This first reduction gear of a hobby servo runs on a fixed, hardened 1 mm pin and rests on a 2.4 mm boss at z = 0, with a deck 0.15 below. A brass motor pinion (7 teeth, module 0.3, shift 0.6, 2.94 over the tips, z = -0.1 to 1.2), 5.7 mm to one side, turns it at 3,390 rpm, and it drives a glass-filled plastic wheel (37 teeth, module 0.25, shift -0.44, 9.6 across, z = 1.05 to 1.95), 5.7 to the other side, 4.63 times slower. The next gear on the pin sits on it at z = 2.05, a 1.6 shaft stands on the driven wheel's axis, the housing wall is 4.94 from the pin, and gusts put up to 9.2 mN m through it; 30,000 a year, greased.

From 15,000 rpm at the motor to 3,390 is 31 teeth against 7, and 37 against 8 gives the second step. Wheel and pinion are one moulding, so nothing between them can slip.

Acetal slides well on a steel pin at this speed and pairs well with brass. The glass in the driven wheel can scour the small pinion's teeth, so they rely on the grease, and their wear needs testing. The wheel is 9.54 mm across, which clears the 1.6 shaft by 0.13 and the wall by 0.17. Its face is 0.95, and the whole gear is 2.05 tall to carry the one above.

The underside is dished by 0.1 between hub and rim, and a pocket sinks the gate mark. The bore is 1.05, with a lead-in for the pin.

In a gust the small pinion's teeth carry 9.2 / 0.94 = 9.8 N. I estimate about 68 MPa at their roots, roughly acetal's limit, so such peaks must be brief and need testing.

The part in CadQuery (millimetres):

```python
"""Gear A."""

from math import acos, cos, pi, radians, sin, tan
import cadquery as cq

LEAD_IN, SMALL_LEAD_IN = 0.3, 0.2  # at the bore's mouth, and at the upper ends of the pinion's teeth
PRESSURE_ANGLE, BACKLASH = 20, 0.04  # backlash of a pair; the shifts give 0.02 and 0.01 more at the two meshes of the acetal gear, which grows with heat
WHEEL_A = (0.3, 31, -0.7, 9.54, 8.88, 8.3)
PINION_A = (0.25, 8, 0.7, 2.72, 1.88, 1.66)
GEAR_A_Z = 14.95
GEAR_C_Z = 17
FACE_A = 0.95
GEAR_A_H = GEAR_C_Z - GEAR_A_Z
RUNNING_GAP = 0.05
HUB_RING_D, RIM_W, DISH = 2.4, 0.4, 0.1  # each wheel is dished underneath, so that it bears on its hub ring
GATE_R, GATE_POCKET_D, GATE_POCKET_DEPTH = 2.4, 1.4, 0.35  # a pocket sinks the gate mark
PIN_D = 1


def level(z):
    return cq.Workplane("XY", origin=(0, 0, z))


def polar(r, angle):
    return r * cos(angle), r * sin(angle)


def tip_radius(gear):
    return gear[3] / 2


def root_radius(gear):
    return gear[5] / 2


def gear_outline(plane, gear):
    """Involute spur teeth, one of them on +x; a full round root runs tangent into each two flanks."""
    module, teeth, shift, _, form_d, _ = gear
    pressure, pitch = radians(PRESSURE_ANGLE), 2 * pi / teeth
    base, root, tip = module * teeth / 2 * cos(pressure), root_radius(gear), tip_radius(gear)
    at_base = (pi / 2 + 2 * shift * tan(pressure) - BACKLASH / module / 2) / teeth + tan(pressure) - pressure
    start = max(base, form_d / 2)
    radii = [start + (tip - start) * share for share in (0, 0.03, 0.12, 0.35, 0.65, 1)]
    flank = [(r, at_base - tan(acos(base / r)) + acos(base / r)) for r in radii]
    foot = flank[0][1]
    lean = foot - acos(base / start)
    handle = (start * cos(pitch / 2 - foot) - root) / cos(pitch / 2 - lean) * 4 / 3
    outline = plane
    for k in range(teeth):
        middle = k * pitch
        left, right = cq.Vector(*polar(start, middle + foot)), cq.Vector(*polar(start, middle + pitch - foot))
        left_handle = left - cq.Vector(*polar(handle, middle + lean))
        right_handle = right - cq.Vector(*polar(handle, middle + pitch - lean))
        outline = (
            outline.spline([polar(r, middle - half) for r, half in flank])
            .threePointArc(polar(tip, middle), polar(tip, middle + flank[-1][1]))
            .spline([polar(r, middle + half) for r, half in reversed(flank)])
            .bezier([left, left_handle, right_handle, right])
        )
    return outline.wire()


def end_chamfer(radius, top, size):
    """What a chamfer takes from the upper end of teeth or a spline."""
    return (
        cq.Workplane("XZ")
        .polyline([(radius - size, top), (radius + size, top - 2 * size), (radius + size, top)])
        .close()
        .revolve(360, (0, 0), (0, 1))
    )


wheel = WHEEL_A
face = FACE_A
pinion = PINION_A
height = GEAR_A_H
bore = PIN_D + RUNNING_GAP
lead_in = LEAD_IN

tooth_ends = end_chamfer(tip_radius(pinion), height, SMALL_LEAD_IN)
dish = level(0).circle(root_radius(wheel) - RIM_W).circle(HUB_RING_D / 2).extrude(DISH)
gate_pocket = level(0).center(0, GATE_R).circle(GATE_POCKET_D / 2).extrude(GATE_POCKET_DEPTH)

gear = (
    gear_outline(level(0), wheel)
    .extrude(face)
    .union(gear_outline(level(face), pinion).extrude(height - face))
    .cut(tooth_ends)
    .cut(dish)
    .cut(gate_pocket)
    .cut(level(0).circle(bore / 2).extrude(height))
)

result = gear.faces("<Z").edges("%CIRCLE").edges(cq.selectors.RadiusNthSelector(0)).chamfer(lead_in)
```
